On the input shaft of a small reducer, a row of rollers in a brass comb must be kept from walking off its eccentric toward the rear bearing. This ring does that, and also sets how far the shaft can float.

Measure from the eccentric's rear end face. The ring must turn with the shaft, on a seat of 40.615 mm that meets that face in a 0.3 mm radius. The eccentric is 44 mm across and stands 0.8 mm off the shaft's axis. The comb's back, 45.6 mm inside and 50.4 outside, is centred on the eccentric and rubs lightly on the ring in grease.

The rear bearing's inner ring, 40 × 43.8 mm, starts at 6.5; the shaft needs 0.2 mm of end play there. The bearing's outer ring, 48.2 mm inside, starts at 6.5 too and does not turn with the shaft; nor does the seal between the rings, which lies 0.5 mm deeper. A disc with a 52 mm bore must pass over the ring during assembly. The shaft turns at 1,950 rpm. Make 500 a year.

The comb rubs on one end and the bearing ring meets the other, so I choose hardened, ground 100Cr6, turned from bearing tube.

Length comes straight from the end play: 6.5 − 0.2 = 6.3 mm. The bore is 40.6 mm, so the ring is pressed on with 0.015 mm of interference and turns with the shaft. A 0.3 mm chamfer at the front of the bore clears the shaft's corner radius, so the ring seats flat against the eccentric.

The outside has to catch a comb that is off centre. On the eccentric's high side the comb's inner edge lies 22.8 + 0.8 = 23.6 mm from the shaft's axis. An outside of 47.6 mm reaches 23.8, so the ring still overlaps the comb there by 0.2 mm, and by more elsewhere. It also passes easily through the disc's 52 mm bore. At the bearing it stays 0.3 mm a side inside the outer ring's 48.2 mm, and 0.5 mm off the seal even when the shaft's play is used up.

The part in FreeCAD (millimetres):

```python
"""Guide sleeve, from the eccentric's rear end face at z = 0 toward the rear bearing.

The depths named _Z run from the housing's front face instead; there that end face lies at 27.5.
"""

import FreeCAD as App
import Part
from FreeCAD import Vector

LEAD_IN = 0.3  # chamfer of rings, tracks and holes that other pieces slide into
END_PLAY = 0.2  # of the shaft, in all
DISC_T, DISC_GAP, MID_Z = 7, 1, 20
CAM_Z = (MID_Z - DISC_GAP / 2 - DISC_T, MID_Z + DISC_GAP / 2 + DISC_T)  # outer faces of discs and eccentrics
BEARING_W = 7
BEARING_Z = (4, 34)
COLLAR_D, GUIDE_BORE_D = 47.6, 40.6
GUIDE_L = (CAM_Z[0] - BEARING_Z[0] - BEARING_W, BEARING_Z[1] - END_PLAY - CAM_Z[1])


def rims(shape, d, depths):
    """The circular edges of diameter d that lie at these depths."""
    circles = [e for e in shape.Edges if isinstance(e.Curve, Part.Circle)]
    return [e for e in circles if abs(2 * e.Curve.Radius - d) < 1e-4 and any(abs(e.CenterOfMass.z - z) < 1e-4 for z in depths)]


length = GUIDE_L[1]

ring = Part.makeCylinder(COLLAR_D / 2, length)
ring = ring.cut(Part.makeCylinder(GUIDE_BORE_D / 2, length + 2, Vector(0, 0, -1)))
ring = ring.makeChamfer(LEAD_IN, rims(ring, GUIDE_BORE_D, [0]))

result = ring
Part.show(result)
```
